This is the front half of the skin round a shop robot's circular base. It hides wheels and battery and comes off for service. Heights are from the floor, angles from dead ahead.
- Fixing: M3 threads in lugs at radius 247 mm; at height 76 at ±25° and ±82°, at height 202 at 0° and ±82°.
- Above: a laser scanner looks out from height 208 upward.
- Behind: a matching half skin, which needs a visible 1 mm seam.
- Lights: two round-ended diffusers 13.8 mm high, centred at ±48° and height 183, each spanning 62°.
- Sensors: three of 16 mm at height 183, at 0° and ±10°.
- A stick-on safety edge covers heights 30 to 52 outside; its lead enters at height 41, 48° to the left.
- Heads must not stand out. Knocks from trolleys are likely. 150 a year.

One radius and a constant wall mean that a flat sheet will do. I rout all openings in a 3 mm ABS blank of about 780 x 178 mm, then bend it hot to an outside radius of 250 mm. A laser would melt the edges, and ABS gives off hydrogen cyanide when it burns. At 150 a year this needs only a simple former, and ABS takes knocks without cracking.

The inner face then lies on the lugs at 247 mm. The skirt runs from 30 mm above the floor, where the safety edge begins, to 208, where the scanner's view begins. It spans slightly under 180°, which leaves the seam.

Seven countersunk holes take the M3 screws from outside, so the skirt comes off without reaching behind it. Each countersink is about 1.9 mm deep and leaves 1.1 mm of wall under the head. The light slots are 14 mm high, 0.1 mm clear of the diffusers all round. The sensor holes are 16.2 mm.

The part in FreeCAD (millimetres):

```python
"""Front skirt. z is the height over the floor. The robot faces -x, its left side is toward -y.
Bearings count from +x, so dead ahead is 180 and 228 is 48 to the left; those in LUGS count from the skirt's middle."""

import math
import FreeCAD as App
import Part
from FreeCAD import Vector

SIDES = (-1, 1)
BASE_R, SKIRT_T, SKIRT_Z = 250, 3, 30
SLOT_Z = (208, 240)  # scanner slot across the front half
SEAM = 1
LIGHTS = {"Front": (228, 62, 183), "Rear": (318, 42, 212)}  # bearing of the middle, angle spanned, height
LIGHT_H = 14
EYES, EYE_D = (170, 180, 190), 16  # ultrasonic sensors between the front lights
EDGE_Z = 30
EDGE_H = 22
CHASSIS_Z = 70
CHASSIS_T = 12
MIDDLE_Z, MIDDLE_T = 199, 6
LUGS = {CHASSIS_Z + CHASSIS_T / 2: (-82, -25, 25, 82), MIDDLE_Z + MIDDLE_T / 2: (-82, 0, 82)}  # heights and bearings of each skirt's white, flush screws
CONTACT_Y = 28
CONTACT_Z = 100
CONTACT = (24, 10)
EDGE_LEAD = 228  # bearing of the safety edge's lead
CLEARANCE = {2: 2.4, 2.5: 2.9, 3: 3.4, 4: 4.5, 5: 5.5, 6: 6.6, 8: 9}


def polar(r, bearing, z=0):
    return Vector(r * math.cos(math.radians(bearing)), r * math.sin(math.radians(bearing)), z)


SKIRTS = {"Front": (180, SLOT_Z[0]), "Rear": (0, SLOT_Z[1])}  # bearing of the middle, top


def arc_bar(r0, r1, z0, z1, bearing, span):
    start = bearing - span / 2
    corners = [polar(r, start, z) for r, z in ((r0, z0), (r1, z0), (r1, z1), (r0, z1), (r0, z0))]
    return Part.Face(Part.makePolygon(corners)).revolve(Vector(0, 0, 0), Vector(0, 0, 1), span)


def light_slot(end, r0, r1):
    """The round-ended outline of a light, wrapped on the skirt."""
    bearing, span, z = LIGHTS[end]
    span -= math.degrees(LIGHT_H / BASE_R)
    r = LIGHT_H / 2
    bar = arc_bar(r0 - 3, r1 + 3, z - r, z + r, bearing, span)
    ends = []
    for s in SIDES:
        a = bearing + s * span / 2
        ends.append(Part.makeCylinder(r - 0.02, 10, polar(BASE_R - 6, a, z), polar(1, a)))
    return bar.fuse(ends)


SKIRT_SPAN = 180 - math.degrees(SEAM / BASE_R)


def skirt_windows(end):
    """Bearing, height and diameter of the round holes."""
    if end == "Front":
        return [(a, LIGHTS["Front"][2], EYE_D + 0.2) for a in EYES] + [(EDGE_LEAD, EDGE_Z + EDGE_H / 2, 5)]
    return [(s * math.degrees(math.asin(CONTACT_Y / BASE_R)), CONTACT_Z, CONTACT[0] + 2) for s in SIDES]


def skirt_hole(bearing, z, d, depth):
    """A round hole from the outside toward the middle."""
    return Part.makeCylinder(d / 2, depth + 0.6, polar(BASE_R + 0.6, bearing, z), polar(-1, bearing))


def skirt_sink(bearing, z, m):
    """Countersink for an ISO 10642 head, 0.2 under the face."""
    d, sink = CLEARANCE[m], round(2.24 * m + 0.4, 1)
    return Part.makeCone(sink / 2 + 1.2, d / 2 - 0.2, (sink - d) / 2 + 1.4, polar(BASE_R + 1.2, bearing, z), polar(-1, bearing))


end = "Front"

skirt = arc_bar(BASE_R - SKIRT_T, BASE_R, SKIRT_Z, SKIRTS[end][1], SKIRTS[end][0], SKIRT_SPAN)

slot = light_slot(end, BASE_R - SKIRT_T - 1, BASE_R + 1)
skirt = skirt.cut(slot)
skirt = skirt.cut(slot.mirror(Vector(0, 0, 0), Vector(0, 1, 0)))

screws = [(SKIRTS[end][0] + a, z) for z, bearings in LUGS.items() for a in bearings]
holes = [skirt_hole(a, z, d, SKIRT_T + 1) for a, z, d in skirt_windows(end)]
holes += [skirt_hole(a, z, CLEARANCE[3], SKIRT_T + 0.5) for a, z in screws]
skirt = skirt.cut(holes)
skirt = skirt.cut([skirt_sink(a, z, 3) for a, z in screws])

result = skirt.removeSplitter()
Part.show(result)
```
